Job: carry a pneumatic gripper on the shaft of a rotary drive. Heights are from the drive's front face.

Drive side: the Ø8 shaft ends at 22. A 2 x 2 x 12 key at 60° is centred at 14.5, its top 4.8 from the axis. At 240° the shaft has a flat, 1 deep, with a hole Ø4.2 x 1.2 at 18.5. The inner ring of the shaft's ball bearing (Ø12.5) ends at 6 and may be leaned on. The fixed boss round it is Ø28 and ends at 8.5, with circlip lugs in to Ø14.5. Three fixed screw heads reach Ø48.1, up to 2.5.

Gripper side: a flat face Ø44.4 at 28.5, with three M4 threads at radius 12 (60°, 180°, 300°), 7.2 deep. Two Ø3 dowels at radius 12 (0°, 120°) stand out 5.

It turns with up to 2.1 N m and takes 130 N sideways at 125. It must come off the shaft without dismantling the gripper. 200 a year.

The collar must reach over fixed parts and still hold the shaft firmly. It is a cone turned from 6061-T6, Ø60 at the drive and Ø46.2 at the gripper.

Its underside runs 0.5 clear of the drive. A Ø50 recess clears the screw heads and a Ø34 ring-shaped pocket clears the boss. The Ø12 nose between pocket and bore rests on the inner ring, inside the circlip's lugs.

The broached keyway takes the torque: 2.1 N m is about 480 N on 8 mm² of key flank, 60 MPa. Opposite, an M6 thread at the shaft hole's height takes a dog-point screw, which keeps the collar on and is the only thing to undo.

Three M4 screws enter from below in Ø8 counterbores. The dowels locate the gripper. They reach their holes 1.5 before its edge reaches the Ø44.5 cup, so the cup only covers the joint.

The model, in CadQuery:

```python
"""Collar. Carries the gripper on the actuator's shaft: the key turns it, and the set screw's dog point keeps it on.
z = 0 is the collar's underside, 0.5 above the drive's front face."""

from math import cos, radians, sin
import cadquery as cq

CLEAR = {2.5: 2.9, 3: 3.4, 4: 4.5}  # ISO 273 clearance holes
EDGE, BREAK = 0.5, 0.3  # lead-in chamfers, and broken edges
SLIP = 0.03
SPIGOT_PLAY = 0.05
ACT_H = 40
SHAFT_D = 8
SHAFT_REAR = 13
KEY = 2
KEYWAY_R = 5
KEY_PLAY = 0.02
CHAMBER_H = 26
BEARING_W = 7
BEARING_DEPTH = 6
ACT_Z = SHAFT_REAR
ACT_MID, ACT_TOP = ACT_Z + ACT_H / 2, ACT_Z + ACT_H
FRONT = 240  # the side of the set screw and of the shaft's flat; the keyway is opposite
BODY_D = 44.4
BODY_Z = 89.5
REAR_T = 8
REAR_Z = BODY_Z - REAR_T
BETWEEN_JAWS = (60, 180, 300)
FACE_R = 12
FACE_SCREW = 4
FACE_SCREW_L = 16
FACE_ENGAGED = 6
DOWEL, DOWEL_L, DOWEL_ANGLES = 3, 10, (0, 120)
COLLAR_D, COLLAR_TOP_D, COLLAR_H, COLLAR_LAND, COLLAR_RIM_R = 60, 46.2, 31.5, 1.5, 0.6
COLLAR_Z = ACT_TOP + 0.5
BEARING_FACE = CHAMBER_H / 2 + BEARING_DEPTH
BEARING_END = BEARING_FACE + BEARING_W
COLLAR_SEAT, COLLAR_NOSE = REAR_Z - COLLAR_Z, ACT_MID + BEARING_END - COLLAR_Z
RELIEF_D, NOSE_D, MOAT_D, MOAT_H, FACE_CBORE_D = 50, 12, 34, 8.5, 8  # room for the drive's screw heads and boss; the nose bears on the inner ring
FACE_CBORE_H = COLLAR_SEAT - FACE_SCREW_L + FACE_ENGAGED
SET_Z, SET_ACCESS_D = 18, 6.5
SET_SCREW = 6
SET_THREAD_R = 15


def polar(r, angle):
    return r * cos(radians(angle)), r * sin(radians(angle))


def around(r, angles):
    return [polar(r, a) for a in angles]


def facing(angle, r, z):
    """The plane at radius r that looks outward, with its x upward."""
    return cq.Plane(origin=(*polar(r, angle), z), xDir=(0, 0, 1), normal=(*polar(1, angle), 0))


def drilled_holes(z, points, d, depth):
    """Drills that go down from height z."""
    return cq.Workplane("XY", origin=(0, 0, z)).pushPoints(points).circle(d / 2).extrude(-depth)


def dowel_holes(z, points, d, depth):
    """Reamed to depth, over a pilot drill that goes 1 further."""
    return drilled_holes(z, points, d, depth).union(drilled_holes(z, points, round(d - 0.2, 1), depth + 1))


COLLAR_OUTSIDE = [(COLLAR_D / 2 - EDGE, 0), (COLLAR_D / 2, EDGE), (COLLAR_D / 2, COLLAR_LAND), (COLLAR_TOP_D / 2, COLLAR_H)]
CUP_R = BODY_D / 2 + SPIGOT_PLAY  # the dowels locate; the cup has play all round and only covers the joint
COLLAR_CUP = [(CUP_R + BREAK, COLLAR_H), (CUP_R, COLLAR_H - BREAK), (CUP_R, COLLAR_SEAT)]
COLLAR_RELIEF = [(RELIEF_D / 2 + EDGE, 0), (RELIEF_D / 2, EDGE), (RELIEF_D / 2, COLLAR_NOSE)]
COLLAR_BORE_R = SHAFT_D / 2 + 0.01
COLLAR_BORE = [(COLLAR_BORE_R + BREAK, COLLAR_NOSE), (COLLAR_BORE_R, COLLAR_NOSE + BREAK), (COLLAR_BORE_R, COLLAR_SEAT)]

section = (
    cq.Sketch()
    .polygon([*COLLAR_OUTSIDE, *COLLAR_CUP, *COLLAR_BORE[::-1], *COLLAR_RELIEF[::-1], COLLAR_OUTSIDE[0]])
    .vertices(cq.selectors.NearestToPointSelector((COLLAR_TOP_D / 2, COLLAR_H, 0)))
    .fillet(COLLAR_RIM_R)
)
moat = cq.Workplane("XY").circle(MOAT_D / 2).circle(NOSE_D / 2).extrude(MOAT_H)
keyway = (
    cq.Workplane("XY")
    .box(KEYWAY_R, KEY + KEY_PLAY, COLLAR_H, centered=(False, True, False))
    .rotate((0, 0, 0), (0, 0, 1), FRONT - 180)
)
set_plane = facing(FRONT, SET_THREAD_R, SET_Z)

collar = (
    cq.Workplane("XZ")
    .placeSketch(section)
    .revolve(360, (0, 0, 0), (0, 1, 0))
    .cut(moat)
    .cut(keyway)
    .cut(dowel_holes(COLLAR_SEAT, around(FACE_R, DOWEL_ANGLES), DOWEL + SLIP, DOWEL_L / 2 + 0.5))
    .cut(drilled_holes(COLLAR_SEAT, around(FACE_R, BETWEEN_JAWS), CLEAR[FACE_SCREW], COLLAR_SEAT))
    .cut(drilled_holes(FACE_CBORE_H, around(FACE_R, BETWEEN_JAWS), FACE_CBORE_D, FACE_CBORE_H))
    .cut(cq.Workplane(set_plane).circle(SET_ACCESS_D / 2).extrude(COLLAR_D / 2))
    .cut(cq.Workplane(set_plane).circle(SET_SCREW / 2).extrude(-SET_THREAD_R))
)

result = collar
```
